A servo's third compound gear is a steel pinion with a wheel fixed on it, and this is the wheel. Its seat on the pinion is 4.822 mm across and 2.2 mm long, above a shoulder that we take as z 0. It is driven by a 10-tooth pinion of module 0.3, 25° and +0.55 profile shift, 7.5 mm away, with teeth from z -0.35 to 2.35. On the opposite side, 9.2 mm away, stands a shaft 5.6 mm across; another wheel lies below at z -0.4 and a fixed bush above at z 2.3. It takes 0.61 N m in stall, with greased teeth, and turns at up to 275 rpm. Play counts, since only one stage follows. Quantity: 20,000 a year.

The driving pinion and the centres leave 40 teeth with a shift of -0.55. I cut the tip to 12.27 mm across, which passes the neighbouring shaft with 9.2 - 6.14 - 2.8 = 0.26 mm to spare.

Its teeth carry 0.61 / 0.00544 = 112 N, and about a tenth more with friction, so the face uses the whole 2.2 mm of the seat. That leaves 0.1 mm under the bush and 0.4 mm above the lower wheel. Thinning the teeth by only 0.03 mm keeps the play small.

A 4.8 mm bore gives 0.022 mm of interference on the seat. The wheel stays a solid disc, with 3 mm of steel between bore and tooth roots to hold that grip without a key. Its margin over stall torque is to be tested.

The blank is turned from 16MnCr5, hobbed and case-hardened, then ground in the bore and on the back. One face has 0.1 mm chamfers, and the pinion enters from that side.

CAD program (build123d, mm):

```python
"""Third wheel."""

import math
from collections import namedtuple
from build123d import *

MESHES = [(0.3, 20, 7.2, 0.04, (7, 0.6, 2.95), (41, -0.6, 12.54)),
          (0.3, 20, 7.5, 0.04, (10, 0.75, 3.95), (40, -0.75, 12.15)),
          (0.3, 25, 7.5, 0.03, (10, 0.55, 3.84), (40, -0.55, 12.27)),
          (0.5, 25, 9.2, 0.02, (12, 0.3, 7.3), (26, -0.85, 12.9))]
HOB_DEPTH, HOB_TIP_R = 1.25, 0.38  # in modules
Gear = namedtuple("Gear", "module angle teeth shift tip thinning")
WHEELS = [Gear(module, angle, *wheel, backlash) for module, angle, _, backlash, _, wheel in MESHES]
EDGE = 0.1
WHEEL_FACE = [0.7, 0.85, 2.2, 2.5]
THIRD_SEAT_D = 4.8
LOW = (Align.CENTER, Align.CENTER, Align.MIN)


def polar(r, angle, x=0):
    return x + r * math.cos(math.radians(angle)), r * math.sin(math.radians(angle))


def tooth_gaps(gear, z):
    """What a hob takes out of the blank, at the height z: involute flanks, and the fillets that its rounded tips leave. A tooth stays on +x."""
    module, alpha = gear.module, math.radians(gear.angle)
    pitch, gap = module * gear.teeth / 2, module * (math.pi / 2 - 2 * gear.shift * math.tan(alpha)) + gear.thinning
    base, depth = pitch * math.cos(alpha), (HOB_DEPTH - gear.shift) * module
    hob_tip = gap / 2 - depth * math.tan(alpha)  # half its width
    corner = math.cos(alpha) / (1 - math.sin(alpha))
    round_r = min(HOB_TIP_R * module, hob_tip * corner)

    def fillet_point(slope):
        lead = (depth - round_r) / math.tan(slope)
        across, out = lead + round_r * math.cos(slope), pitch - depth + round_r * (1 - math.sin(slope))
        return math.hypot(across, out), (hob_tip - round_r / corner - lead) / pitch + math.atan2(across, out)

    def flank_point(roll):
        return base * math.hypot(1, roll), gap / (2 * pitch) - math.tan(alpha) + alpha + roll - math.atan(roll)

    root = [(pitch - depth, 0), fillet_point(math.pi / 4), fillet_point(alpha)]
    first, last = (math.sqrt((r / base) ** 2 - 1) for r in (root[-1][0], gear.tip / 2 + 0.02))
    flank = [root[-1]] + [flank_point(first + (last - first) * k / 6) for k in range(1, 7)]
    with BuildSketch(mode=Mode.PRIVATE) as one:
        with BuildLine():
            for side in (-1, 1):
                ThreePointArc([polar(r, side * math.degrees(angle)) for r, angle in root])
                Spline([polar(r, side * math.degrees(angle)) for r, angle in flank])
            ThreePointArc([polar(flank[-1][0], side * math.degrees(flank[-1][1])) for side in (-1, 0, 1)])
        make_face()
    with BuildSketch(Plane.XY.offset(z), mode=Mode.PRIVATE) as gaps:
        with PolarLocations(0, gear.teeth, 180 / gear.teeth):
            add(one.sketch)
    return gaps.sketch


k = 2
bore = THIRD_SEAT_D

with BuildPart() as gear:
    Cylinder(WHEELS[k].tip / 2, WHEEL_FACE[k], align=LOW)
    Hole(bore / 2)
    chamfer(gear.edges().group_by(Axis.Z)[0], EDGE)
    extrude(tooth_gaps(WHEELS[k], 0), amount=WHEEL_FACE[k], mode=Mode.SUBTRACT)

result = gear.part
```
